On top of a drop-out fuse's tube sits a small arm, held by the fuse link. When the link melts, the arm folds and unlatches the fuse. It also carries 100 A.

Datum is its pivot, a 5 mm rivet through a lug of 5 mm radius. Lug and folding spring need 16 mm of width. The spring adds up to 160 Nmm, its leg lying 4.5 mm above the pivot. The tube's 13 mm bore is centred 53 mm outward; the ferrule's flange is 4.5 mm below, and its 28 mm wide mouth ends 1.5 mm above. A ferrule stop allows 25° of fold.

The post stands 8° off the tube. Measured along it, a catch bears with 50 N, 33 mm up, on a face 17 mm toward the post. It overlaps by 4.5 mm in a 20 mm wide throat. A contact leaf presses with 50 N, 6 mm down, on a face 21.5 mm toward the post. Closing puts up to 150 N on the tip.

The link's 2 to 5 mm tail takes an M6 screw and 18 mm washer, and may feel 50 N. Outdoors; 20,000 a year.

The link's 50 N limit shapes this arm. Catch, leaf and spring fold it with 50 × 33 + 50 × 6 + 160 = 2,110 Nmm. A link running straight down from the screw, 16 mm from the pivot, would carry 132 N. A rounded nose therefore leads the tail to the bore on a 49 mm lever: 2,110/49 = 43 N.

Investment cast brass CC754S gives blade, fork and nose in one piece. The pivot and the M6 thread are machined, and the blade and link seat can be silvered.

The blade is turned 8° to stand parallel to the post. It is 20 mm wide at the leaf and 12 mm at the tip, leaving 4 mm each side in the throat. It is 4.5 mm thick, so closing gives at most 150 × 17/40.5 = 63 MPa at the shoulder. After about 13° of fold it has sunk below the catch.

The fork is 16 mm wide inside 24 mm. A 19 mm groove takes the washer, and a boss gives the screw 9 mm of thread.

The part in build123d (millimetres):

```python
"""Contact arm."""

from collections import namedtuple
from build123d import *

PIVOT_HOLE = 5.2
LUG_R = 5
Coil = namedtuple("Coil", "wire radius turns pitch leg free")  # free: degrees that the loose spring unwinds
ARM_COIL, HOOD_COIL = Coil(1.2, 3.9, 3.5, 1.3, 20, -40), Coil(3, 6, 5.5, 3.1, 13.5, -24)
LEDGE, HOOD_LEDGE = (coil.radius + coil.wire / 2 for coil in (ARM_COIL, HOOD_COIL))  # from a pivot to the faces that its spring's legs lie on
TILT = 8
ARM_W = 24
FORK_W = 16
FORK_SPAN = (-11.5, 22)
FORK_ROOF = 6
ARM = [(-17, -6), (-8, -4, 4), (4, -7.5, 5), (7, 3, 2), (31, 2, 1.5), (32, -LEDGE, 1), (37, -LEDGE, 1), (38.5, 6, 2),
       (18, 11, 30), (-11, 11, 6), (-20, 15)]
BLADE_FACE, BLADE_BACK, BLADE_FOOT, BLADE_SHOULDER, BLADE_TOP, BLADE_W, BLADE_TIP_W = -21.5, -17, -19, 18, 35, 20, 12
LINK_SCREW_X = 16
LINK_SCREW_D = 6
LINK_SEAT_Z, GROOVE_W, BOSS_D, BOSS_Z = 9, 19, 11, 0
NOSE_X, NOSE_R, NOSE_L, NOSE_W = 44.2, 2.5, 19, 10  # the link pulls over this nose straight down the bore, for a long lever
GROOVE_X = LINK_SCREW_X - GROOVE_W / 2
GROOVE = [(GROOVE_X, 16), (GROOVE_X, LINK_SEAT_Z), (NOSE_X, LINK_SEAT_Z), (NOSE_X, 16)]
ACROSS = Rot(90, 0, 0)
UPPER_LINK_SEAT = Pos(LINK_SCREW_X, 0, LINK_SEAT_Z)
DOWN = (Align.CENTER, Align.CENTER, Align.MAX)


def outline(corners):
    """A polygon with rounded corners."""
    with BuildSketch() as shape:
        Polygon(*[corner[:2] for corner in corners], align=None)
        for x, y, radius in [corner for corner in corners if len(corner) == 3]:
            fillet(shape.vertices().sort_by_distance((x, y, 0))[0], radius)
    return shape.sketch


def slab(corners, width, mode=Mode.ADD):
    """Extrudes a side view evenly about the middle plane."""
    return extrude(Plane.XZ * outline(corners), width / 2, both=True, mode=mode)


machined = True

rear, front = FORK_SPAN
with BuildPart() as part:
    slab(ARM, ARM_W)
    for top, width in (BLADE_SHOULDER, BLADE_W), (BLADE_TOP, BLADE_TIP_W):
        with BuildSketch(Plane.XZ):
            add(outline([(BLADE_FACE, top, 3), (BLADE_FACE, BLADE_FOOT, 1.5), (BLADE_BACK, BLADE_FOOT, 1.5), (BLADE_BACK, top, 0.8)]), rotation=TILT)
        extrude(amount=width / 2, both=True)
    slab([(rear, -10), (front, -10), (front, LEDGE), (LUG_R + 2, LEDGE), (LUG_R, FORK_ROOF), (rear, FORK_ROOF)], FORK_W, Mode.SUBTRACT)
    slab(GROOVE, GROOVE_W, Mode.SUBTRACT)
    with BuildSketch(Plane.XZ), Locations((NOSE_X - NOSE_L / 2, LINK_SEAT_Z - NOSE_R)):
        SlotCenterToCenter(NOSE_L, 2 * NOSE_R)
    extrude(amount=NOSE_W / 2, both=True)
    with Locations(UPPER_LINK_SEAT):
        Cylinder(BOSS_D / 2, LINK_SEAT_Z - BOSS_Z, align=DOWN)
    if machined:
        with Locations(UPPER_LINK_SEAT):
            Hole(LINK_SCREW_D / 2)
        with Locations(ACROSS):
            Hole(PIVOT_HOLE / 2)

result = part.part
```
